Behind the hull of a pool robot, a cover has to close the gap between two side panels that end at X -181, above skirts that end at Z 162 and below a lid that shuts at about Z 240 (X forward from mid-wheelbase, Z up from the floor). The hull's rear wall stands at X -203; an 82 mm round outlet grille at Y 0, Z 168 must stay open, and two roller brackets at Y ±103 bear on the cover's outside at X -207.2 with plates 18 mm wide from Z 178 to 209, each with an 8.6 mm boss at Z 196 and a 4 mm peg at Z 185 that reach inward, the boss as far as the hull. The rear tyres, 205 mm across, turn about X -137.5, Z 102.5 from Y ±161 outward, and the cover's two ends must pass over them. The brackets take the knocks from pool walls; the cover sees sun, chlorinated water and handling, at 30,000 a year.

The brackets already have bosses that reach the hull, so they can hold the cover too, and it needs no screws of its own. It is an ASA shell, 3 mm thick, open at the top and bottom between its two ends. The ends are roofed past Y ±131.5, and their haunches over the wheels have a floor too. All of it is open at the front, so that it draws off its core straight backward.

At each bracket a shallow flat recess, with 0.3 mm of play round the plate, gives the curved face a level seat. A 9.2 mm hole passes the boss and a 4.3 mm hole the peg, which stops the bracket turning. Behind each recess two upright pads, 2 mm wide and 12 mm apart, bear on the hull. They carry what the plate presses on the cover, so the thin wall isn't bent inward.

The lower edge is cut away round the hull's stern, with an 83 mm arc that leaves 0.5 mm round the grille.

The model, in CadQuery:

```python
"""Rear cover.

The robot's hull, on which the cover's pads bear, is called the chassis here; hull() shapes the outer skin.
"""

import math
import cadquery as cq

SIDES = (1, -1)  # left, right
SEAM = 0.6
BOSS_D = 8.6
WHEEL_Y = 161
FLOOR_Z = 23
TUB_DRAFT = 0.6
TUB_BACK = -201  # at the floor's level
GRILLE_Z = 168
GRILLE_D = 82
WALL, HULL_EDGE, FLANK_Y = 3, 150, 154
HULL = [(-225, 212, -225, 202), (-110, 234, -110, 219), (0, 244, 0, 229), (65, 243, 62, 228), (122, 233, 115, 219),
        (172, 213, 158, 202), (214, 184, 188, 177), (234, 140, 212, 137), (233, 85, 218, 85), (204, 5, 197, 5)]
SEAT = [(-230, 237), (-140, 239), (-50, 240), (30, 236), (90, 228), (130, 216), (150, 209), (185, 204), (260, 202)]  # where the lid shuts
SHOULDER = dict(lid=(-183, 136, 240), rear=(-198, 162, 222), peak=(-69, 178, 217), foot=(-22, 159, 134), scoop=(-10, 146, 234), door=(8, 154, 148))
ARCH = [(-230, 210), (-175, 208), (-89, 208), (-82, 196), (-55, 175), (-35, 143), (-27, 100), (-230, 100)]
SKIRT_SEAM = [(-240, 162), (-58, 162), (27, 103), (50, 85), (270, 85)]
TAIL_SEAM_X = -181
OPENING_Y = 131.5
ROLLER_Y = 103
ROLLER_Z = 191
BRACKET_X, BRACKET_Z, BRACKET_PEG_Z, BRACKET_PLATE = -207.2, 196, 185, (18, 31)


def rounded(corners, radii):
    """A closed outline through the corners, each rounded by its radius."""
    ends, arcs = [], []
    for a, b, c, r in zip(corners[-1:] + corners[:-1], corners, corners[1:] + corners[:1], radii):
        u, v = (a - b).normalized(), (c - b).normalized()
        half = u.getAngle(v) / 2
        reach = r / math.tan(half) if r else 0
        ends.append((b + u * reach, b + v * reach))
        middle = b + (u + v).normalized() * (r / math.sin(half) - r)
        arcs.append([cq.Edge.makeThreePointArc(ends[-1][0], middle, ends[-1][1])] if r else [])
    return cq.Wire.assembleEdges(
        [e for arc, a, b in zip(arcs, ends, ends[1:] + ends[:1]) for e in (*arc, cq.Edge.makeLine(a[1], b[0]))]
    )


def inset(points, by):
    """The polygon with each side moved inward; also +1 for each outside corner and -1 for each inside one."""
    p = [cq.Vector(x, y, 0) for x, y in points]
    turn = math.copysign(1, sum(a.cross(b).z for a, b in zip(p, p[1:] + p[:1])))
    normals = [cq.Vector(0, 0, turn).cross((b - a).normalized()) for a, b in zip(p, p[1:] + p[:1])]
    pairs = list(zip(normals[-1:] + normals[:-1], normals))
    moved = [b + (m + n) * (by / (1 + m.dot(n))) for b, (m, n) in zip(p, pairs)]
    return [(b.x, b.y) for b in moved], [math.copysign(1, m.cross(n).z * turn) for m, n in pairs]


def box(x0, x1, y0, y1, z0, z1):
    return cq.Workplane("XY", origin=(x0, y0, z0)).box(x1 - x0, y1 - y0, z1 - z0, centered=False)


def behind(body, a, b, c, depth):
    """What lies deeper than depth behind the facet a, b, c, seen from outside the robot."""
    a, b, c = cq.Vector(a), cq.Vector(b), cq.Vector(c)
    normal = (b - a).cross(c - a).normalized()
    normal = normal * math.copysign(1, normal.dot(a - cq.Vector(-110, 110, 190)))
    outside = cq.Workplane(cq.Plane(origin=a - normal * depth, normal=normal)).rect(2000, 2000).extrude(1000)
    return body.cut(outside)


def hull(w):
    """The rounded bow and waistline that the nose and both flanks share."""
    steps = [sum(math.dist(a[:2], b[:2]) for a, b in zip(HULL[:i], HULL[1:])) for i in range(len(HULL))]
    sections = []
    for k in range(-6, 7):
        y = 27.5 * k
        u = abs(y) / HULL_EDGE
        share, rate = 0.4 * u**2 + 0.6 * u**6, (0.8 * u + 3.6 * u**5) / HULL_EDGE
        row = [cq.Vector(x0 + (x1 - x0) * share, y, z0 + (z1 - z0) * share) for x0, z0, x1, z1 in HULL]
        inward = [
            cq.Vector(0, 1, 0).cross((row[min(i + 1, len(row) - 1)] - row[max(i - 1, 0)]).normalized())
            for i in range(len(row))
        ]
        row = [p + n * (w * math.hypot(1, rate * math.dist(r[:2], r[2:]))) for p, n, r in zip(row, inward, HULL)]
        sections.append(
            cq.Workplane("XZ", origin=(0, y, 0))
            .spline([(p.x, p.z) for p in row], parameters=steps)
            .lineTo(190, -20 - w)
            .lineTo(-240 - w, -20 - w)
            .close()
            .val()
        )
    return cq.Solid.makeLoft(sections)


def seat(w):
    """All that lies under the face on which the lid shuts; that face is crowned 2 degrees to each side."""
    def section(y):
        rise = (140 - abs(y)) * math.tan(math.radians(2)) - w
        return (
            cq.Workplane("XZ", origin=(0, y, 0))
            .spline([(x, z + rise) for x, z in SEAT])
            .lineTo(SEAT[-1][0], -40)
            .lineTo(SEAT[0][0], -40)
            .close()
            .val()
        )
    return cq.Solid.makeLoft([section(y) for y in (-220, -80, 80, 220)], True)


def tail(w):
    """All that lies ahead of the bowed rear face and its top bevel."""
    def section(y):
        face, top = -211 + w + 5 * (y / 130) ** 2, -200.5 + 1.15 * w + 13 * (y / 136) ** 2
        corners = [(face, -30), (face, 221 - 0.3 * w), (2 * top - face, 261), (280, 261), (280, -30)]
        return rounded([cq.Vector(x, y, z) for x, z in corners], [0, 12 - w, 0, 0, 0])
    return cq.Solid.makeLoft([section(y) for y in (-200, 0, 200)])


def arch(w):
    """The wheel arch, which widens outward by 5 degrees and has its size at the wheel's middle."""
    sections = []
    for y in (141, 200):
        corners, ways = inset(ARCH, -w - (y - WHEEL_Y) * math.tan(math.radians(5)))
        sections.append(rounded([cq.Vector(x, y, z) for x, z in corners], [6 + w * way for way in ways]))
    return cq.Solid.makeLoft(sections, True)


def shoulder(w):
    """The faceted haunch over the left rear wheel."""
    s, body = SHOULDER, box(-225, 60, 100 + w, 200, 90 + w, 270)
    for facet in (("lid", "rear", "peak"), ("rear", "peak", "foot"), ("peak", "scoop", "door")):
        body = behind(body, *(s[name] for name in facet), w)
    body = behind(body, (-205, 147, 150), (-205, 147, 223), s["rear"], w)
    return (
        body.edges()
        .filter(lambda e: e.Center().y > 140 and e.Length() > 25 and e.Center().z > 100)
        .fillet(5 - w)
        .cut(cq.Workplane(obj=arch(w)))
    )


def flank(w):
    """The left side, from which the corner of the rear cover is cut."""
    y = FLANK_Y - w
    side = (
        cq.Workplane("YZ", origin=(-235, 0, 0))
        .moveTo(95, -10)
        .lineTo(y, -10)
        .lineTo(y, 178)
        .tangentArcPoint((y - 18, 260), relative=False)
        .lineTo(95, 260)
        .close()
        .extrude(500)
        .intersect(cq.Workplane(obj=hull(w)))
    )
    side = behind(side, (-172, FLANK_Y, 0), (-172, FLANK_Y, 200), (-203, 144, 0), w)
    body = side.union(shoulder(w)).intersect(cq.Workplane(obj=tail(w))).intersect(cq.Workplane(obj=seat(w)))
    if w:
        return body
    # The outer skin has the edge of its wheel arch rounded
    return body.edges(cq.selectors.NearestToPointSelector((-133, 167, 208))).fillet(3)


def tail_body(w):
    """The full width of the robot behind the side panels."""
    corner = flank(w).intersect(box(-230, -150 + w, 110, 200, 121 - w, 270))
    return (
        box(-230, -150 + w, -OPENING_Y, OPENING_Y, 120 - w, 270)
        .intersect(cq.Workplane(obj=tail(w)))
        .intersect(cq.Workplane(obj=seat(0.2 - w)))
        .union(corner)
        .union(corner.mirror("XZ"))
    )


def lean(z):
    """How far the chassis' drafted walls have moved out at height z."""
    return (z - FLOOR_Z) * math.tan(math.radians(TUB_DRAFT))


cover = (
    tail_body(0)
    .intersect(box(-240, TAIL_SEAM_X - SEAM / 2, -210, 210, SKIRT_SEAM[0][1] + SEAM / 2, 280))
    .cut(tail_body(WALL))
)

# The grey chassis and the grille show under it
chassis = (
    cq.Workplane("YZ", origin=(-230, 0, 0))
    .polyline([(124, 150), (104, 177), (-104, 177), (-124, 150)])
    .close()
    .extrude(60)
    .edges("|X and >Z")
    .fillet(34)
)
grille = cq.Workplane("YZ", origin=(-230, 0, GRILLE_Z)).circle((GRILLE_D + 1) / 2).extrude(60)
cover = cover.cut(chassis).cut(grille)

for side in SIDES:
    # Pads that bear on the chassis behind each roller bracket
    low, high = BRACKET_Z - 10, BRACKET_Z + 10
    for y in (-7, 7):
        pad = (
            cq.Workplane("XZ", origin=(0, side * ROLLER_Y + y, 0))
            .polyline([(-206.5, low), (TUB_BACK - lean(low), low), (TUB_BACK - lean(high), high), (-206.5, high)])
            .close()
            .extrude(1, both=True)
        )
        cover = cover.union(pad)
    for z, d in ((BRACKET_Z, BOSS_D + 0.6), (BRACKET_PEG_Z, 4.3)):
        cover = cover.cut(cq.Workplane("YZ", origin=(-220, side * ROLLER_Y, z)).circle(d / 2).extrude(25))
    plate = (
        cq.Workplane("YZ", origin=(BRACKET_X, side * ROLLER_Y, ROLLER_Z + 2.5))
        .rect(BRACKET_PLATE[0] + 0.6, BRACKET_PLATE[1] + 0.6)
        .extrude(-215 - BRACKET_X)
        .edges("|X")
        .fillet(3.3)
    )
    cover = cover.cut(plate)

result = cover
```
